A tilting camera platform turns together with its pivot shaft. This piece joins the two at one flange of the platform. Datum: the flange's outer face, distances outward along the shaft.

- The flange is 2.5 mm aluminium sheet with a reamed 9.525 mm hole. Bending may leave it a little out of place along the shaft.
- The shaft is 6.33 mm across. A groove 4.8 mm across and 5 mm wide is centred at 3 mm.
- A fixed bush begins at 7.7 mm, and the hub must not rub on it.
- It holds the platform along the shaft against a hand's push of up to 100 N. The tilt drive's torque does not pass through it.
- It must come loose with a hexagon key.
- Dry, outdoors. 100 a year.

The flange is thin, so the hub goes into it like a bush. A 9.57 mm spigot, 0.045 mm tight and 4.5 mm long, is pressed in until the head meets the sheet. The head is 6 mm thick, which leaves 1.7 mm to the fixed bush.

An M3 set screw at mid-head stands in the shaft's groove. The groove is 2 mm wider than the screw, so the hub can be locked wherever the bend has left the flange, within 1 mm either way. If the screw slips, the groove's shoulder still stops it.

The head is 12.7 mm across over a 6.38 mm bore. That gives the thread 3.16 mm of wall, about one diameter. Stainless 303 turns freely and holds this short thread well. Spigot, shoulder and bore come from one chucking, then the screw's hole is drilled and tapped in a jig.

CAD program (build123d, mm):

```python
"""Tilt hub. z = 0 is the outer face of the head and z runs inward, so the flange's outer face, the brief's datum, is at z = 6; the set screw lies along +x."""

from build123d import *

INCH = 25.4
ON_BASE = (Align.CENTER, Align.CENTER, Align.MIN)
M3 = 3
EDGE = 0.3  # edge break and lead-in of turned pieces
BUSH_D = 9.57
BUSH_BORE = 6.38
TILT_HUB = dict(bore=BUSH_BORE, d=INCH / 2, width=6, screw=M3, screw_l=4)  # locks the platform to the shaft, wherever the bends leave its far flange
HUB_SPIGOT_L = 4.5  # pressed in like a bush

head = TILT_HUB["width"]
with BuildPart() as hub:
    Cylinder(TILT_HUB["d"] / 2, head, align=ON_BASE)
    Cylinder(BUSH_D / 2, head + HUB_SPIGOT_L, align=ON_BASE)
    Hole(TILT_HUB["bore"] / 2)
    rims = hub.edges().filter_by(GeomType.CIRCLE)
    ends = rims.group_by(Axis.Z)
    chamfer(ends[0] + ends[-1] + ends[1].sort_by(SortBy.RADIUS)[-1:], EDGE)
    with Locations(Pos(0, 0, head / 2) * Rot(0, 90, 0)):
        Cylinder(TILT_HUB["screw"] / 2, TILT_HUB["d"], align=ON_BASE, mode=Mode.SUBTRACT)

result = hub.part
```
